In a snare release, a cam pushes a slider along by way of this cross pin. Measure along the pin from the slider's axis.

The slider is 11.9 mm in diameter, in a 12 mm bore, with a 7 mm cross hole. A 4.5 mm bolt runs down the slider's axis in a 4.7 mm hole, goes in after the pin and must turn freely. The cam is 3.6 mm thick and lies from 11.7 to 15.3 mm out; its curve is cut for a 5 mm follower, and a lever's face lies directly beyond it. Between cam and slider the pin runs in a slot, 7 mm wide at the slider's axis and a little wider toward the cam.

The push is up to 145 N along the slider, at angles up to 35 degrees, and it rubs at every throw. There's grease. Nothing may work loose or score the bore. 3,000 a year.

Rubbing on a cam calls for a hard surface, so the pin is turned from 42CrMo4 bar, cross-drilled, hardened to about 52 HRC and ground.

The tip is 5 mm to suit the cam and 3.2 long, so the shoulder clears the cam's near face by 0.4 mm and the end stays 0.8 off the lever. The shank is 6.97 mm, a close sliding fit in the slider, with 0.3 to 0.6 mm of play in the widening slot. At 19 mm overall, its far end stops 1.5 mm inside the slider's surface at the middle, and 0.66 mm at the sides, where the slider curves away. The pin has 0.15 mm of play on the bolt and the bolt 0.1 mm in the slider, 0.25 mm together, so the rim stays inside. A pin of 19.5 mm would have only 0.16 mm at the sides, and its rim could come out and score the bore.

A 4.8 mm cross hole lets the bolt through, and the bolt then locks the pin in place without a clip. The hole leaves two thin sides with a section modulus of about 4 mm³. Even if the slider gave no support before that point, 145 N on 13 mm would mean about 470 MPa, well within steel of this hardness.

The model, in FreeCAD:

```python
"""Follower pin. It lies in both walls of the slider, and the bolt passes through it and locks it in.

Origin in the middle of the tip's end, z toward the slider, whose axis crosses at z = 14.5.
AXIS_Z and PIN_Z are the places of that axis and that end in the whole release; only their difference counts here.
"""

import FreeCAD as App
import Part
from FreeCAD import Vector

AXIS_Z = 22
PIN_SHANK = 6.97
PIN_L = 19
PIN_Z = 7.5
TIP_D = 5
TIP_L = 3.2
BOLT_SHANK = 4.5


tip, shank = TIP_D / 2, PIN_SHANK / 2
profile = [(0, 0), (tip - 0.3, 0), (tip, 0.3), (tip, TIP_L), (shank, TIP_L), (shank, PIN_L - 0.5), (shank - 0.5, PIN_L), (0, PIN_L), (0, 0)]
pin = Part.Face(Part.makePolygon([Vector(x, 0, z) for x, z in profile])).revolve(Vector(0, 0, 0), Vector(0, 0, 1), 360)
bolt_hole = Part.makeCylinder(BOLT_SHANK / 2 + 0.15, 2 * PIN_SHANK, Vector(0, -PIN_SHANK, AXIS_Z - PIN_Z), Vector(0, 1, 0))

result = pin.cut(bolt_hole)
Part.show(result)
```
